A robot lifts cartons by their tops with suction. This pad is the part that touches the carton and seals against it.

- It is glued to a flat metal plate, 346 x 276 mm, and should stay inside its edges.
- Fourteen M3 screws hold the plate from the pad's side. They are sunk in 6 mm counterbores, their middles 4 mm in from the plate's edges, and should stay uncovered.
- The plate has 35 check valves, seven by five, 45 mm apart along the long side and 51 mm along the short side, centred. Their tips stand 2.5 mm out of the plate. Each shuts when its own opening is not covered.
- Cartons run from 200 x 200 mm at 5 kg to 600 x 400 mm at 20 kg, with tape, print and slightly bowed lids.
- Count on only 20 kPa of suction, as board leaks. Hold at least twice the weight.
- The pad wears and is replaced by hand.
- 300 a year for new machines.

Each valve gets its own round opening, so that one leak does not spoil its neighbours. At 30 mm across an opening has 707 mm². All 35 hold 35 × 707 × 0.02 = 495 N, 2.5 times the weight of 20 kg. A 200 mm carton covers at least three by three: 127 N for 49 N of weight.

Between the openings 15 mm of foam remains one way and 21 mm the other, and 14 mm or more at the edges. That is enough to seal and to glue.

The foam is 20 mm thick, so it can follow tape and a bowed lid and keeps the valve tips well away from the carton. The pad measures 332 x 262 mm, 7 mm inside the plate all round, so its edge is not caught by a neighbouring carton. It also just leaves the screws free, as their counterbores reach 4 + 3 = 7 mm in; a larger pad would cover them. It is a flat shape with straight holes, cut from sheet in one go, and a worn one is peeled off and replaced.

The part in CadQuery (millimetres):

```python
"""Foam suction pad."""

import cadquery as cq

PAD_LENGTH = 346
PAD_WIDTH = 276
PAD_CORNER = 3
FOAM = 20
FOAM_INSET = 7
VALVES = (7, 5)
VALVE_PITCH = (45, 51)
FOAM_HOLE = 30


result = (
    cq.Workplane("XY")
    .rect(PAD_LENGTH - 2 * FOAM_INSET, PAD_WIDTH - 2 * FOAM_INSET)
    .extrude(FOAM)
    .edges("|Z")
    .fillet(PAD_CORNER)
    .faces(">Z")
    .workplane(origin=(0, 0, FOAM))
    .rarray(*VALVE_PITCH, *VALVES)
    .hole(FOAM_HOLE)
)
```
